Under the piston of a 50 mm bore stopper cylinder sits a piece that carries a magnet and a guide ring. Datum is the piston's underside, 49 mm across, from which the rod's 17.96 mm stem projects 1.5 mm. An M10 x 20 screw with a washer 20 across and 2 thick clamps the piece to the stem at 44 N m; the stem needs about 10 mm of thread. The magnet ring, 47 x 38 x 5, lies against the piston. The guide ring, 12 wide and 1.5 thick, runs in the bore and passes on 5.5 kN sideways. At the end of the stroke the chamber's floor is 26.5 below the datum, and a rubber stop 46.5 x 40.5 x 2.5 must then fill the last 1.5 mm. The piece must not be magnetic. 1,500 a year.

The stop fixes the height: 26.5 less 1.5 leaves 25 mm. Aluminium is not magnetic, and all faces are round, so I turn it from 6061 bar.

44 N m on M10 clamps with about 22 kN. Under the washer that is 100 MPa; under the bare 16 mm head it would be 207, too near yield. A 7 mm web carries the clamp. The 32 mm recess below it is 16 deep and hides washer and head, with 4 mm to spare.

At the top a 37.8 mm hub centres the magnet and bears on the piston. The step beside it is 5.2 deep, so the hub takes the clamp and the magnet none. A 2 mm deep, 18 mm hole centres the piece on the stem.

The guide ring's groove is 12.1 wide and starts 2 mm above the lower face, far from the rod's bush, which keeps the side reaction low. The stop sits in a recess 1 mm deep.

The part in OpenSCAD (millimetres):

```openscad
// Spacer 50, upright on the cylinder's axis: its lower face is at z = 0, the piston's underside (the datum) at z = 25.

$fn = 96;

edge = 0.3; // broken edge
pad_sink = 1;
magnet_play = 0.2;
band_land = 2;
band_play = 0.1;
stem_pilot = 2; // the rod's stem centres the spacer
clearance = 11; // M10

bore = 50;
stem = 18;
bolt_seat = [32, 16]; // diameter, depth
piston_d = 49;
spacer_h = 25;
magnet = [47, 38, 5]; // outside, inside, width
band = [1.5, 12]; // wear ring: thickness, width
pad = [46.5, 40.5]; // outside, inside

// Corners of a groove in a diameter, going up.
function groove(d, root, z, width) =
    [[d, z], [root, z], [root, z + width], [d, z + width]];

function spacer_outside() =
    let (
        hub = magnet[1] - magnet_play,
        step = spacer_h - magnet[2] - magnet_play
    )
    concat(
        [[piston_d - 2 * edge, 0], [piston_d, edge]],
        groove(piston_d, bore - band_play - 2 * band[0], band_land, band[1] + band_play),
        [
            [piston_d, step],
            [hub, step],
            [hub, spacer_h - edge],
            [hub - 2 * edge, spacer_h]
        ]
    );

function spacer_inside() =
    let (
        seat = bolt_seat[0],
        depth = bolt_seat[1],
        web = spacer_h - stem_pilot
    )
    [
        [pad[0], 0],
        [pad[0], pad_sink],
        [seat, pad_sink],
        [seat, depth],
        [clearance, depth],
        [clearance, web],
        [stem, web],
        [stem, spacer_h - edge],
        [stem + 2 * edge, spacer_h]
    ];

function reverse(points) = [for (i = [len(points) - 1 : -1 : 0]) points[i]];

// A hollow turned piece from its two outlines, (diameter, height) corners, both going up.
module turned(outside, inside) {
    rotate_extrude()
        polygon([for (p = concat(outside, reverse(inside))) [p[0] / 2, p[1]]]);
}

turned(spacer_outside(), spacer_inside());
```
